The free end of a ball screw turns inside a hollow piston rod and has to be kept from whipping against it. This part sits on the screw's tip, a journal of 20 mm between a 32 mm shoulder and a circlip 12 mm away, and runs in the rod's honed steel bore of 38 mm. It turns at up to 1,500 rpm while the rod slides past at 250 mm/s, sees only the screw's small side forces and a trace of grease, may warm up by 40 K, and is needed 120 times a year.

The guide rubs on honed steel in two directions with hardly any grease. At 1,500 rpm its rim runs at π × 0.0376 × 25 = 3.0 m/s, under very little load. Acetal stands this and can't score the bore, as a metal ring might.

It is a plain ring, turned from bar, parted off and faced to 12 mm, so that shoulder and circlip hold it. The bore is 20.05 mm and slips over the journal by hand.

Outside it measures 37.6 mm, 0.4 mm less than the rod's bore. Acetal grows by about 0.11 mm per metre and kelvin, so 40 K take 0.17 mm of that play and the ring can't seize. The rest still keeps the tip within about 0.2 mm of the middle. All edges are chamfered by 1 mm, so the rod slides over the ring without catching.

CAD program (CadQuery, mm):

```python
"""Tip guide."""

import cadquery as cq

LEAD_IN = 1  # chamfer of bores, spigots and threads
FIT = 0.05  # play of a spigot in its bore
ROD_BORE = 38  # honed, for the tip guide
TIP_D = 20
GUIDE_L = 12
GUIDE_PLAY = 0.4

result = (
    cq.Workplane("XY")
    .circle((ROD_BORE - GUIDE_PLAY) / 2)
    .circle((TIP_D + FIT) / 2)
    .extrude(GUIDE_L)
    .edges("%CIRCLE")
    .chamfer(LEAD_IN)
)
```
